This hand-turned screw sets the gap of a clamp and backs up its lock with 9 kN of thrust. It runs in an M8 × 1.25 collar 10 mm long. Measured along the axis from the collar's rear face, its front end pushes a hardened 9 mm ball, whose centre lies 43 mm ahead at the narrowest setting and 27 mm ahead at the widest; a few turns more must be left for extra pressure. The user turns it with bare fingers, all the way round, past a lever that ends 14 mm behind the face and 26 mm below the axis. At the narrowest setting it may reach 65 mm behind the face. The clamp hangs from it on a 4 mm hook. The shop's rod bender can flatten only the ends of a rod. Output is 50,000 a year.

The hanging eye fits best at the elbow, in line with the screw, but the bender can't flatten a rod there. So the crank is forged in 42CrMo4 with a flat web 4.4 mm thick, and its eye is punched as the flash is trimmed. The eye is 6.4 × 5 mm at its narrowest, for the 4 mm hook.

The shank is turned, threaded and hardened. Its thread is 44 mm long: the collar stays fully engaged at the widest setting, and almost 9 mm is left over at the narrowest. The 6 mm nose is smaller than the thread's core and passes the collar. A cup of 4.8 mm radius, 0.6 mm deep, centres the ball. Under 9 kN the ball touches about 8 mm² of it: that is 1100 MPa on average and 1650 MPa in the middle. Steel starts to yield under a ball at about 1.6 times its yield strength, so the nose needs a yield strength of at least 1030 MPa. The usual quenched and tempered 42CrMo4 is sure of only 900 MPa, so the shank is tempered to no less than 40 HRC, which gives about 1100 MPa.

The 7 mm arm carries the grip about 27 mm off the axis and passes more than 15 mm behind the lever.

CAD program (CadQuery, mm):

```python
"""Crank screw.

The origin is the middle of the eye, on the screw's axis: 28.7 mm behind the collar's rear face at the narrowest setting.
x points backward, away from the collar, and z toward the grip.
"""

import math

import cadquery as cq

TAIL = (66, 0)  # middle of the ball at the narrowest setting; like CRANK_X, counted from a point on the axis 109 mm ahead of the collar's rear face
DRAFT = 5
THREAD_D = 8
TAIL_R = 4.5
CRANK_X, ROD_D, CRANK_EYE, CRANK_EYE_ANGLE = 137.7, 7, (6.4, 5), 40
WEB_T, NOSE_D, NOSE_L, NOSE_EDGE, CUP_R, CUP_DEPTH = 4.4, 6, 3.5, 0.3, 4.8, 0.6
NOSE_X = TAIL[0] + TAIL_R - CUP_DEPTH - CRANK_X
THREAD_END = -20
ELBOW = [(-15.5, 0, ROD_D, 0), (-11, -0.5, 8.4, 0), (-5.5, -0.8, 9.8, 5), (1, 1.7, 10.2, 45), (3.3, 8.5, 9.5, 75), (4.4, 14, 7.5, 80)]
ARM_START, ARM_SLOPE, ARM_L = (5, 17.5), 80, 10.8
GRIP_SLOPE, GRIP_L, GRIP_BEND_R, GRIP_END_R = -4, 27.5, 7.5, 1.5
WEB_FLAT_R, WEB_RUN_OUT_R = 7, 15.5
SHANK = [(NOSE_X, NOSE_D / 2 - NOSE_EDGE), (NOSE_X + NOSE_EDGE, NOSE_D / 2), (NOSE_X + NOSE_L, NOSE_D / 2),
         (NOSE_X + NOSE_L + (THREAD_D - NOSE_D) / 2, THREAD_D / 2), (THREAD_END, THREAD_D / 2),
         (THREAD_END + 1.5, ROD_D / 2), (ELBOW[0][0], ROD_D / 2)]  # x, radius


def heading(slope):
    return cq.Vector(math.cos(math.radians(slope)), 0, math.sin(math.radians(slope)))


def section(x, z, diameter, slope):
    """A circle square to the rod, where the rod climbs at the slope."""
    plane = cq.Plane(origin=(x, 0, z), xDir=heading(slope + 90), normal=heading(slope))
    return cq.Workplane(plane).circle(diameter / 2)


def crank_head():
    """All that lies behind the thread: the flattened elbow, the arm and the grip."""
    arm = (*ARM_START, ROD_D, ARM_SLOPE)
    setback = GRIP_BEND_R * math.tan(math.radians(ARM_SLOPE - GRIP_SLOPE) / 2)  # from the knee to the bend's ends
    bend = (heading(ARM_SLOPE) + heading(GRIP_SLOPE)) * setback
    path = (
        cq.Workplane("XZ")
        .moveTo(*ARM_START)
        .polarLine(ARM_L - setback, ARM_SLOPE)
        .tangentArcPoint((bend.x, bend.z))
        .polarLine(GRIP_L - setback, GRIP_SLOPE)
    )
    grip = section(*arm).sweep(path).faces(">X").edges().fillet(GRIP_END_R)
    elbow = cq.Solid.makeLoft([section(*row).val() for row in [*ELBOW, arm]])

    # both faces of the web, running out into the rod
    outline = (
        cq.Sketch()
        .polygon([(0, WEB_T / 2), (WEB_FLAT_R, WEB_T / 2), (2 * WEB_RUN_OUT_R - WEB_FLAT_R, ROD_D - WEB_T / 2),
                  (0, ROD_D), (0, WEB_T / 2)])
        .vertices(cq.selectors.NearestToPointSelector((WEB_FLAT_R, WEB_T / 2, 0)))
        .fillet(20)
        .reset()
    )
    web_side = cq.Workplane("XY").placeSketch(outline).revolve(360, (0, 0, 0), (0, 1, 0))

    # eye, sunk from both sides
    eye = (
        cq.Workplane("XZ")
        .slot2D(*CRANK_EYE, CRANK_EYE_ANGLE)
        .extrude(ROD_D / 2, both=True, taper=-2 * DRAFT)
    )
    return grip.union(cq.Workplane(obj=elbow)).cut(web_side).cut(web_side.mirror("XZ")).cut(eye)


shank = (
    cq.Workplane("XZ")
    .polyline([(NOSE_X, 0), *SHANK, (SHANK[-1][0], 0)])
    .close()
    .revolve(360, (0, 0, 0), (1, 0, 0))
)
cup = cq.Workplane("XY").sphere(CUP_R, direct=(1, 0, 0)).translate((NOSE_X + CUP_DEPTH - CUP_R, 0, 0))

result = crank_head().union(shank).cut(cup)
```
